A small desktop robot arm stands on two of these legs, mirrored about its middle plane. Each lies along the table and carries a flat deck, 9 mm thick, whose underside must be 48 mm up. Taking the deck's front fixing hole as datum, a second hole lies 30 mm behind it along the leg; both are 3.8 mm across and countersunk. The front hole is 22 mm from the middle plane, and the leg is turned 12° so that its front end spreads outwards. To keep the arm from tipping, the leg must bear on the table from at least 60 mm ahead of the datum to at least 45 mm behind it, without touching its mirror image. Stand, arm and load weigh 298 g, and near tipping one leg takes nearly all of it. Indoor use; two are needed a year.

Three newtons on a block of wood is nothing, so the shape follows from balance and fixing. I saw the leg from pine, 48 mm high and 18 mm wide, with square ends. It runs 69 mm ahead of the front fixing and 51 mm behind it, 120 mm in all.

The 12° turn brings the rear ends together. At 18 mm wide, the inner rear corner stays 2.6 mm from the middle plane, so the two legs clear each other by 5 mm.

The deck's holes suit 3.5 x 25 wood screws, which reach 16 mm into the leg. Two pilot holes, 2.3 mm across and 18 mm deep, keep the narrow top from splitting and leave 2 mm below the points.

The part in CadQuery (millimetres):

```python
"""Leg."""

import cadquery as cq

LEG_L, LEG_W, LEG_H = 120, 18, 48
LEG_NOSE = 69  # from the front screw to the toe
LEG_SCREW_PITCH = 30  # from the front screw to the rear one
LEG_PILOT_D, LEG_PILOT_DEPTH = 2.3, 18

leg = (
    cq.Workplane("XY", origin=(0, -LEG_NOSE, 0))
    .box(LEG_W, LEG_L, LEG_H, centered=(True, False, False))
    .faces(">Z")
    .workplane(origin=(0, 0, LEG_H))
    .pushPoints([(0, 0), (0, LEG_SCREW_PITCH)])
    .hole(LEG_PILOT_D, LEG_PILOT_DEPTH)
)

result = leg
```
